A badge that shows the pilot which end of a black-nosed drone is the front.

- It sits in an opening in the battery cover's front wall. The wall is 1.4 mm thick; the opening is a rounded shape between ellipse and rectangle (exponent 2.7), 33.4 mm wide and 24.4 high.
- It is fitted from inside and must not fall out forward.
- Behind the wall the battery's nose leaves 0.8 mm.
- Inside, the wall is flat for at least 2 mm round the opening.
- In front there is free air; up to 5 mm may stand out.
- No load but wind and an occasional push from the battery.
- Dry outdoor use, up to 35 °C. One a year.

The badge needs colour, a close fit and a stop against falling forward. White PETG gives the colour right through, and a print suits a single piece.

A flange 0.8 mm thick fills the gap in front of the battery. It is 0.8 mm larger than the body all round and laps the wall by 0.6 mm, which stops the badge and gives a seat for glue. The body is about 33 x 24 mm, 0.2 mm smaller than the opening on every side.

Outside the wall it stands 1.6 mm proud, with the edge drawn in over two slopes to a smaller flat. That gives the badge a raised, soft-edged look and no sharp rim to catch.

It prints on its flange, widest face down, so nothing overhangs. Layers of 0.1 mm keep the shallow slopes smooth.

The part in CadQuery (millimetres):

```python
"""White face."""

import math
import cadquery as cq

HOUSING_FRONT = 1.4
FACE_W = 33
FACE_H = 24
FACE_PROUD = 1.6
FACE_RIM = 0.8


def polar(r, angle, across=0):
    """The point r along the ray at that angle, and across to its left."""
    c, s = math.cos(math.radians(angle)), math.sin(math.radians(angle))
    return r * c - across * s, r * s + across * c


def face_outline(grow, z):
    """The white face: between an ellipse and a rectangle."""
    a, b, full = FACE_W / 2 + grow, FACE_H / 2 + grow, 2 / 2.7
    points = [(a * math.copysign(abs(c) ** full, c), b * math.copysign(abs(s) ** full, s)) for c, s in (polar(1, t) for t in range(10, 360, 20))]
    return cq.Workplane("XY", origin=(0, 0, z)).spline(points, periodic=True, makeWire=True)


top = FACE_RIM + HOUSING_FRONT
sections = [
    face_outline(grow, z).val()
    for grow, z in ((0, FACE_RIM), (0, top + 0.3), (-0.7, top + 0.7 * FACE_PROUD), (-3, top + FACE_PROUD))
]
face = face_outline(0.8, 0).extrude(FACE_RIM).union(cq.Workplane(obj=cq.Solid.makeLoft(sections, True)))

result = face
```
